Where a 6 ±0.15 mm solar cable enters its connector, a ring of eight plastic claws has to be closed on the cable's seal and jacket by a part that an assembler screws on from behind. The connector's body is 18.8 mm across and ends at z = 0; behind it stands a male thread, 15 mm with 1.5 mm pitch, down to z = -10, and the claws' tips reach z = -18, where they measure 10.6 mm across and must be bent in to 9.0 mm. It must hold that grip under an 80 N pull on the cable, outdoors from -40 to +85 °C and next to 1500 V, and 1,000,000 are needed each year.

This is a threaded cap with a cone inside. Flame-retardant PA6 is tough and slides well on the claws. It is injection moulded, with a core that unscrews from the thread.

The cone narrows from 11 mm at z = -15.5 to 8.2 mm at z = -19. It takes in the open claws at 10.6 mm and has closed them to 9.0 mm at z = -18. The front edge then stands 1 mm off the body, so tightening always ends on the claws and seal, never on the body's face.

Nine millimetres of thread engage, six turns. The 80 N pull gives about 0.4 MPa of shear there, taking half the thread cylinder.

The rear hole is 6.6 mm, which clears the thickest cable, and flares to 7.4 mm at the back. Outside, the nut matches the body's 18.8 mm. Twelve flutes, up to 0.5 mm deep, give grip and leave 1.3 mm of wall over the thread. A 5.5 mm radius rounds the rear edge.

The part in FreeCAD (millimetres):

```python
"""Gland nut."""

import math
import FreeCAD as App
import Part
from FreeCAD import Vector

DRAFT = 1
BODY_D = 18.8
THREAD_D = 15
THREAD_PITCH = 1.5
THREAD_L = 10
THROAT_D = 6.6
NUT_L, NUT_GAP, NUT_R = 20, 1, 5.5
FLUTES, FLUTE_D, FLUTE_DEPTH, NUT_BAND = 12, 2.4, 0.5, 6
CONE_MOUTH_D, CONE_D, CONE_Z, CONE_L = 11, 8.2, -15.5, 3.5
LEAD_IN = 0.8


def drafted(height, angle=DRAFT):
    return height * math.tan(math.radians(angle))


def turned(*profile):
    """A body of revolution about z, from (diameter, z)."""
    points = [Vector(diameter / 2, 0, z) for diameter, z in profile]
    face = Part.Face(Part.makePolygon(points + points[:1]))
    return face.revolve(Vector(0, 0, 0), Vector(0, 0, 1), 360)


back, thread_end = -NUT_GAP - NUT_L, -THREAD_L - THREAD_PITCH
nut = Part.makeCone(BODY_D / 2 - drafted(NUT_L), BODY_D / 2, NUT_L, Vector(0, 0, back))
back_edge = min(nut.Edges, key=lambda e: e.CenterOfMass.z)
nut = nut.makeFillet(NUT_R, [back_edge])

flute = Part.makeCone(FLUTE_D / 2 + drafted(NUT_L), FLUTE_D / 2, NUT_L - NUT_BAND,
                      Vector((BODY_D + FLUTE_D) / 2 - FLUTE_DEPTH, 0, back))
nut = nut.cut([flute.rotated(Vector(0, 0, 0), Vector(0, 0, 1), (180 + 360 * i) / FLUTES)
               for i in range(FLUTES)])

nut = nut.cut(turned((0, -NUT_GAP), (THREAD_D, -NUT_GAP), (THREAD_D, thread_end), (CONE_MOUTH_D, CONE_Z), (CONE_D, CONE_Z - CONE_L),
                     (THROAT_D, CONE_Z - CONE_L), (THROAT_D + LEAD_IN, back), (0, back)))

result = nut
Part.show(result)
```
